A switch box stands above a valve actuator, and this part carries it on two angle-shaped feet. Datum: the actuator's top face, on the axis of its shaft.

- The box's mounting face lies at z = 30. It has four M6 threads, 10 mm deep, on a 50 mm circle at 45° to the axes.
- A 10 mm shaft runs down from the box on the axis and must turn freely.
- The feet's uprights have their outer faces at x = ±28, each with two 5.5 mm holes at y = ±18, z = 19, for M5 bolts and nuts.
- The feet turn outward under this part, and their bends reach up to z = 4. They are bolted down through slots, in which each foot can shift 1 mm either way along x.
- A turning cap, 40 mm in diameter, fills the space below z = 19.5.
- Loads are the box's weight, cable pull and knocks.
- Indoors, hosed down.
- 5,000 a year.

A flat top with two turned-down legs does the job, so one strip of 2 mm DC01 is stamped, bent twice and coated. At 5,000 a year a progressive die makes it complete.

The legs' inner faces are 56 mm apart, as are the feet's outer faces. That leaves no play for paint and the bends' scatter, so the feet stay loose in their slots until the legs are bolted to them. The top's underside is at z = 28. The box's M6 heads hang 4 mm below it and clear the turning cap by 4.5 mm.

The strip is 54 mm wide, enough for the bolts at y = ±18. A 20 mm hole clears the shaft all round. The M6 holes are 6.6 mm, and their edges stay 5 mm from the bends; the upper leg holes stay 4 mm away, so bending does not pull them oval. The legs end at z = 5, 1 mm above the feet's bends. A second row of holes lies at z = 11.

The model, in build123d:

```python
"""Bracket bridge."""

from math import sqrt
from build123d import *

F05_CIRCLE = 50


def corners(x, y):
    return [(x, y), (-x, y), (-x, -y), (x, -y)]


F05_HOLES = corners(F05_CIRCLE / sqrt(8), F05_CIRCLE / sqrt(8))
SHEET, BEND_R, BRACKET_H, BRACKET_X, BRACKET_W, LEG_L = 2, 2, 30, 30, 54, 25
BOLT_Y = 18
BOLT_ROWS = (19, 11)
SHAFT_HOLE = 20


def on(plane, points, lift=0):
    """Places on a face."""
    return [plane.location * Pos(u, v, lift) for u, v in points]


def bent_strip(middle):
    """Sheet of the bracket's width along a middle line of (x, z) points."""
    with BuildPart() as p:
        with BuildSketch(Plane.XZ):
            with BuildLine():
                FilletPolyline(*middle, radius=BEND_R + SHEET / 2)
            trace(line_width=SHEET)
        extrude(amount=BRACKET_W / 2, both=True)
    return p.part


x, top, end = BRACKET_X - SHEET / 2, BRACKET_H - SHEET / 2, BRACKET_H - LEG_L
with BuildPart() as p:
    add(bent_strip([(-x, end), (-x, top), (x, top), (x, end)]))
    Hole(SHAFT_HOLE / 2)
    with Locations(F05_HOLES):
        Hole(3.3)
    with Locations(on(Plane.YZ, [(y, z) for y in (-BOLT_Y, BOLT_Y) for z in BOLT_ROWS])):
        Hole(2.75)

result = p.part
```
